The foot of a robot arm has an opening at the rear, closed by a panel that carries its connectors. Seal this joint.

- Datum: the opening's centre.
- The opening is 84 × 70 mm with 8 mm corners, in a milled aluminium face.
- The panel is a flat aluminium plate, 111 × 98 mm with 5 mm corners.
- Four M4 screws on 100 × 84 mm hold the panel.
- Coolant mist and oily chips outside, 5 to 40 °C in the shop, warmer beside the motor.
- The panel comes off for service and goes back with the same seal.
- The seal may not stand into the opening, where leads pass, or out past the panel.
- 100 a year, with no tooling of its own.

Both faces are flat and wide, so a flat gasket does, and neither casting nor panel needs a groove. NBR stands oil and coolant and recovers when the panel is taken off.

The sheet is 1 mm thick and is squeezed to about 0.85. It covers the land between the opening and the panel's edge, 13.5 mm at the sides and 14 above and below, but for 1.5 mm along both edges. A narrow band would leave the panel unsupported at its screws and bend it.

It stops short of both edges because rubber keeps its volume. Squeezed to 0.85, a flush land of 13.5 mm would grow to 15.9, so about 1.2 mm would stand into the opening and as much out past the panel. Both edges are therefore cut back by 1.5 mm: the opening to 87 × 73 mm with 9.5 mm corners, the outline to 108 × 95 mm with 3.5 mm corners. The 10.5 mm left at the sides grow to 12.4, and the 11 above and below to 12.9. That is at most 1 mm at each edge, and 0.5 stays clear. It leaves 1.75 mm of rubber outside the screw holes.

The four 4.5 mm holes lie inside the land, with over 10 mm of rubber between hole and opening. The screws also hold the gasket in place while the panel is offered up.

It is laser cut from sheet, because a cutting die would not pay for 100 pieces.

CAD program (OpenSCAD, mm):

```openscad
// Connector gasket.

$fn = 96;

CLEAR_4 = 4.5;
GASKET_T = 1;
SPREAD = 1.5;                                       // both edges are cut back so far, as squeezed rubber spreads
BOX_W = 112;
BOX_H = 104;
BOX_WINDOW = [84, 70];
BOX_SCREWS = [100, 84];

module rounded(w, h, r) {
    offset(r = r)
        square([w - 2 * r, h - 2 * r], center = true);
}

module box_plate(inset = 0) {
    rounded(BOX_W - 1 - 2 * inset, BOX_H - 6 - 2 * inset, 5 - inset);
}

linear_extrude(height = GASKET_T)
    difference() {
        box_plate(SPREAD);
        rounded(BOX_WINDOW[0] + 2 * SPREAD, BOX_WINDOW[1] + 2 * SPREAD, 8 + SPREAD);
        for (sx = [-1, 1], sy = [-1, 1])
            translate([sx * BOX_SCREWS[0] / 2, sy * BOX_SCREWS[1] / 2])
                circle(d = CLEAR_4);
    }
```
